Inside the hollow rotor of a vacuum pump, a ball bearing has to be held from below. Heights are from the carrier's seat on the pump body.

- Body: Ø56 register bore below the seat, at least 4 deep; M4 threads on radius 32 at 45, 135, 225 and 315°.
- Bearing: 26 outside, 8 wide, lower face at 26. Its outer race must float in two rubber rings, 26 inside with 1.5 cord, and stay within 0.15 of centre.
- A wave washer, 1.4 high when loaded, on a 0.5 shim of Ø26, pushes the race up with 40 N.
- The Ø14 shaft turns at 54,000 rpm.
- The rotor's rim starts at height 6.5. Its inside radius is 38, narrowing to 30 by height 34.5; its hub starts at 35.

The bearing gives off up to 12 W, which must reach the body. The motor room below is pumped through this part. Both sides are at up to 0.1 mbar. Yearly need: 200.

Heat and alignment decide this one. 6061 conducts well and turns easily, and the bearing seat can be bored true to the spigot. The spigot is 0.015 mm a side under its bore.

A flange of 38 mm radius and 4 mm thickness carries four M4 screws, whose heads stand inside the rotor's rim. From it rises a tower of 19 mm radius, coned out to 23 mm at the foot. It ends level with the bearing's top at 34 mm, 1 mm short of the hub.

The seat's radius is 13.15 mm, so the race meets metal after 0.15 mm. Two grooves, 2 mm wide and 14.3 mm in radius, leave 1.3 mm for the 1.5 mm cord: a soft 13% squeeze. The 2 mm land between them must be packed with grease to carry the heat across, and plain vacuum grease won't do: at about 0.1 W/m K, 12 W through 163 mm² of land and a 0.15 mm gap would set the race 110 K above its seat. A vacuum grease filled with ceramic powder, of at least 1 W/m K, brings that down to 11 K. The seat's floor at 24.1 mm sets the washer's height.

One 3 mm hole beside the tower pumps the motor room, so that gas need not pass through the bearing.

CAD program (CadQuery, mm):

```python
"""Bearing carrier."""

from math import cos, radians, sin
import cadquery as cq

REGISTER_SLIP = 0.015  # a side, off the spigot that lines the bearing up: turned to H6/g5
EDGE = 0.4  # chamfer
SPIGOT_H = 4
CLEAR = {3: 3.4, 4: 4.5, 5: 5.5}  # clearance holes by thread
BODY_Z = 55
CENTRE_R = 28
GAS_FLOOR = 19
VENT_D = 3
BEARING_OD = 26
BEARING_W = 8
UPPER_BEARING_Z = 100
SEAT_R = BEARING_OD / 2 + 0.15
LIP_R = 10.7
DAMPER_W = 2
DAMPER_R = 14.3
DAMPER_AT = (2, 6)
WAVE_H = 1.4
WAVE_SHIM_T = 0.5
CARRIER_Z = BODY_Z + GAS_FLOOR
CARRIER_H = UPPER_BEARING_Z + BEARING_W - CARRIER_Z
CARRIER_R, CARRIER_T, TOWER_R, CARRIER_SCREW_R, CARRIER_SCREWS = 38, 4, 19, 32, 4
CARRIER_VENT = (25, 0)  # the motor room is pumped and purged through this hole, not through the bearing


def section(profile):
    """Half section through the axis, from (radius, height) corners."""
    return cq.Workplane("XZ").polyline(profile).close()


def ring(inner, outer, low, high):
    return section([(inner, low), (outer, low), (outer, high), (inner, high)])


def circle_of(radius, angles):
    return [(radius * cos(radians(a)), radius * sin(radians(a))) for a in angles]


CARRIER_HOLES = circle_of(CARRIER_SCREW_R, range(45, 360, 360 // CARRIER_SCREWS))


def damper_grooves(bearing_z):
    return [(DAMPER_R, bearing_z + up - DAMPER_W / 2, bearing_z + up + DAMPER_W / 2) for up in DAMPER_AT]


WAVE_SEAT, CARRIER_FIT_R = UPPER_BEARING_Z - WAVE_H - WAVE_SHIM_T - CARRIER_Z, CENTRE_R - REGISTER_SLIP
CARRIER_BELOW = [(CARRIER_FIT_R - EDGE, -SPIGOT_H), (CARRIER_FIT_R, EDGE - SPIGOT_H), (CARRIER_FIT_R, 0), (CARRIER_R, 0)]
CARRIER_ABOVE = [(CARRIER_R, CARRIER_T), (TOWER_R + 4, CARRIER_T), (TOWER_R, CARRIER_T + 4), (TOWER_R, CARRIER_H - 1), (TOWER_R - 1, CARRIER_H)]
CARRIER_INSIDE = [(LIP_R, -SPIGOT_H), (LIP_R, WAVE_SEAT), (SEAT_R, WAVE_SEAT), (SEAT_R, CARRIER_H)]

carrier = section(CARRIER_BELOW + CARRIER_ABOVE + CARRIER_INSIDE[::-1]).revolve(360, (0, 0, 0), (0, 1, 0))
for groove in damper_grooves(UPPER_BEARING_Z - CARRIER_Z):
    carrier = carrier.cut(ring(LIP_R, *groove).revolve(360, (0, 0, 0), (0, 1, 0)))

flange_top = cq.Workplane("XY", origin=(0, 0, CARRIER_T))
carrier = carrier.cut(flange_top.pushPoints(CARRIER_HOLES).circle(CLEAR[4] / 2).extrude(-CARRIER_T))
carrier = carrier.cut(flange_top.pushPoints([CARRIER_VENT]).circle(VENT_D / 2).extrude(-(CARRIER_T + SPIGOT_H)))

result = carrier
```
